A 60 kg battery stands upright in the side bay of an automatic truck, and its top needs holding. A low fence already keeps its foot in place.

Take x outward from the truck's centreline, y rearward from the front of its skirt, z from the floor. The battery's top is at z 725, give or take 2, between x 232 and 400. It has M8 threads, 16 deep, at x 290 and 360, y 290. A steel web stands beside it with its face at x 224 and M8 threads at y 262 and 318, z 759. Keep between y 170 and 360, because plugs sit on either side.

Empty, the truck can brake at 2.3 m/s². Half of the battery's force acts at the top: 70 N, in any direction. A fitter removes the piece whenever the battery is hoisted out. 200 a year.

The force is small, so the piece should be cheap and quick to take off. It is an angle of 3 mm S235, laser-cut and folded once: one leg lies on the battery, the other stands against the web. Four M8 screws hold it, all reached from above or from the open side.

It is 100 mm wide, from y 240 to 340, clear of the plugs, and takes both web screws, which are 56 mm apart.

The worst pull is upward: 70 N at the battery's screws, about 100 mm out from the web. At the row of web screws 82 mm of width remains, so the stress there is 70 × 100 / (82 × 9 / 6) = 57 MPa.

Battery heights vary, so the holes in the upright leg are slots, 13 × 9 mm. They let the strap settle by 2 mm either way until it lies flat on the battery before the screws are tightened.

The model, in build123d:

```python
"""Battery strap. Its slots take up the battery's height.

Here x is negative outward: the web's face, at x 224 in the brief, is at -224.
"""

from build123d import *

def grid(us, vs):
    return [(u, v) for u in us for v in vs]


CUT = Mode.SUBTRACT
PASS = {3: 3.4, 4: 4.5, 5: 5.5, 6: 6.6, 8: 9, 10: 11, 12: 13.5, 16: 17.5}  # ISO 273 clearance holes
WEB_X = 212
WEB_T = 12
WEB_OUT = WEB_X + WEB_T
SHELF_Z = 170
SHELF_T = 15
SHELF_TOP = SHELF_Z + SHELF_T
BATTERY_X = (-400, -232)
BATTERY_H = 540
BATTERY_TOP = SHELF_TOP + BATTERY_H
STRAP_Y, STRAP_T, STRAP_H, STRAP_SCREWS, STRAP_BOLTS = (240, 340), 3, 48, grid((262, 318), [BATTERY_TOP + 34]), grid((-360, -290), [290])


def level(z):
    """Sketch plane with x and y, looking up."""
    return Plane.XY.offset(z)


def front(y):
    """Sketch plane with x and z; it extrudes toward -y."""
    return Plane.XZ.offset(-y)


def flank(x):
    """Sketch plane with y and z; it extrudes toward +x."""
    return Plane.YZ.offset(x)


def outline(plane, corners):
    """A sketch through corners (u, v) or (u, v, radius)."""
    if sum(a[0] * b[1] - b[0] * a[1] for a, b in zip(corners, corners[1:] + corners[:1])) < 0:
        corners = corners[::-1]
    with BuildSketch(plane) as sketch:
        Polygon(*[c[:2] for c in corners], align=None)
        for u, v, radius in (c for c in corners if len(c) > 2 and c[2]):
            fillet(sketch.vertices().sort_by_distance((u, v, 0))[0], radius)
    return sketch.sketch


def bent(plane, path, t, radius):
    """The section of bent sheet: path is one face, the metal lies to its left, radius is the inner one."""
    ways = [(Vector(*b) - Vector(*a)).normalized() for a, b in zip(path, path[1:])]
    near, far = [], []
    for point, before, after in zip(path, ways[:1] + ways, ways + ways[-1:]):
        turn = before.cross(after).Z
        shift = Vector(0, 0, 1).cross(before + after) * (t / (1 + before.dot(after)))
        radii = (0, 0) if abs(turn) < 1e-9 else (radius + t, radius) if turn > 0 else (radius, radius + t)
        near.append((*point, radii[0]))
        far.append((point[0] + shift.X, point[1] + shift.Y, radii[1]))
    return outline(plane, near + far[::-1])


def rounds(axis, d, start, end, places=((0, 0),), mode=Mode.ADD):
    """Cylinders along an axis; each place gives the other two coordinates in the order x, y, z."""
    plane = {"x": flank, "y": front, "z": level}[axis]((start + end) / 2)
    with Locations(plane), Locations(*places):
        Cylinder(d / 2, abs(end - start), mode=mode)


def holes(axis, d, start, end, places=((0, 0),)):
    rounds(axis, d, start, end, places, CUT)


with BuildPart() as strap:
    path = [(BATTERY_X[0] + 15, BATTERY_TOP + STRAP_T), (-WEB_OUT - STRAP_T, BATTERY_TOP + STRAP_T), (-WEB_OUT - STRAP_T, BATTERY_TOP + STRAP_H)]
    extrude(bent(front(STRAP_Y[1]), path[::-1], STRAP_T, STRAP_T), STRAP_Y[1] - STRAP_Y[0])
    with BuildSketch(flank(-WEB_OUT - STRAP_T)), Locations(*STRAP_SCREWS):
        SlotOverall(PASS[8] + 4, PASS[8], rotation=90)
    extrude(amount=STRAP_T, mode=CUT)
    holes("z", PASS[8], BATTERY_TOP, BATTERY_TOP + STRAP_T, STRAP_BOLTS)

result = strap.part
```
